- Soaks up fan whine in the exhaust duct of a vacuum robot that runs while people are at home.
- Origin: robot's axis, x to the robot's left, y forward.
- Duct, outside plan: (−131, −64), (−134, −190), (−76, −190), (−76, −128), (−109, −104), (−109, −81), open toward the fan and cut off at R171 by a perforated wall. Walls 2; inside height 38.5; roof corners R0.8. The plan holds at the duct's open underside; from there the walls lean in by 0.6°, which is 0.4 on each side at the roof.
- Fan outlet: its mouth, centred at (−90.5, −52.5), blows toward 214°. The opening is 6.6 high and starts 1.7 below the duct's roof.
- Two Ø5 screw posts reach the roof at (−121, −95) and (−88, −137).
- Air must leave freely.
- 200,000 a year.

Sound is taken where the duct is wide, and air is left alone where it is narrow. The lining is open-cell foam, 6 mm thick, cut flat on a die and stuck to the roof. Below it, 32.5 mm of the duct's height stays free.

The fan's mouth is the tight spot. Foam right in front of it would hang 4.3 mm into an opening 6.6 mm high and choke the fan. The lining therefore starts 25 mm downstream of the mouth.

From there it follows the duct's plan. At the roof, where the walls have leaned in by 0.4 mm, it is 0.9 mm clear of them, so that it lies flat just inside the rounded corners, with 0.1 mm to spare. It ends at R163, 8 mm short of the duct's end. A hole of Ø7.2 passes one screw post, and a half-round notch of the same width in the rear edge passes the other, each with 1.1 mm to spare.

The model, in FreeCAD:

```python
"""Exhaust lining. Open-cell foam that takes the fan's whine.

Drawn upside down: z = 0 is the face that is stuck to the duct's roof, and z points to the floor.
"""

import math

import FreeCAD as App
import Part
from FreeCAD import Vector

THIN_FILLET = 0.8
BAND_IN = 171.7
FAN = (-58.5, -28.5)
SNOUT_ANGLE, SNOUT = 214, (40, -9, 13, 9)  # length, its two sides, height
EXHAUST_WALL = 2
EXHAUST_LINING = 6
EXHAUST_SCREWS = [(-121, -95), (-88, -137)]
LINING_GAP = 25  # the duct stays bare so far ahead of the snout's mouth


def poly(*corners):
    """A polygon; a third number rounds that corner."""
    points = [Vector(c[0], c[1], 0) for c in corners]
    spans = []
    for i, corner in enumerate(corners):
        p = points[i]
        if len(corner) < 3:
            spans.append((p, p, None))
            continue
        r = corner[2]
        back = (points[i - 1] - p).normalize()
        ahead = (points[(i + 1) % len(points)] - p).normalize()
        half = back.getAngle(ahead) / 2
        start = p + back * (r / math.tan(half))
        end = p + ahead * (r / math.tan(half))
        middle = p + (back + ahead).normalize() * (r / math.sin(half) - r)
        spans.append((start, end, Part.Arc(start, middle, end).toShape()))

    edges = []
    for i, (start, end, arc) in enumerate(spans):
        if arc:
            edges.append(arc)
        edges.append(Part.LineSegment(end, spans[(i + 1) % len(spans)][0]).toShape())
    return Part.Face(Part.Wire(edges))


SNOUT_AT = App.Placement(Vector(*FAN, 0), App.Rotation(Vector(0, 0, 1), SNOUT_ANGLE))


def exhaust_outline(inset=0):
    """The duct's outside plan, from the fan's snout to beyond the perforated wall, or a line so far inside it."""
    length, outer, inner, _ = SNOUT
    along = lambda u, v: tuple(SNOUT_AT.multVec(Vector(u, v, 0)))[:2]
    outer, inner = outer - 0.5 - EXHAUST_WALL, inner + 0.5 + EXHAUST_WALL
    outline = poly(
        along(length - 14, outer),
        (*along(80, outer), 12),
        (-134, -190),
        (-76, -190),
        (-76, -128, 8),
        (-108.7, -104, 8),
        (*along(71, inner), 8),
        along(length - 14, inner),
    )
    if inset:
        outline = outline.makeOffset2D(-inset, join=2)
    return outline


foam = exhaust_outline(EXHAUST_WALL + 0.5 + THIN_FILLET).extrude(Vector(0, 0, EXHAUST_LINING))

reach = Part.makeCylinder(BAND_IN - 0.5 - 8, EXHAUST_LINING + 2, Vector(0, 0, -1))

start = SNOUT[0] + LINING_GAP
downstream = Part.makeBox(200 - start, 400, EXHAUST_LINING + 2, Vector(start, -200, -1))
downstream = downstream.transformed(SNOUT_AT.toMatrix())

foam = foam.common(reach).common(downstream)
for x, y in EXHAUST_SCREWS:
    foam = foam.cut(Part.makeCylinder(3.6, EXHAUST_LINING + 2, Vector(x, y, -1)))

result = foam.removeSplitter()
Part.show(result)
```
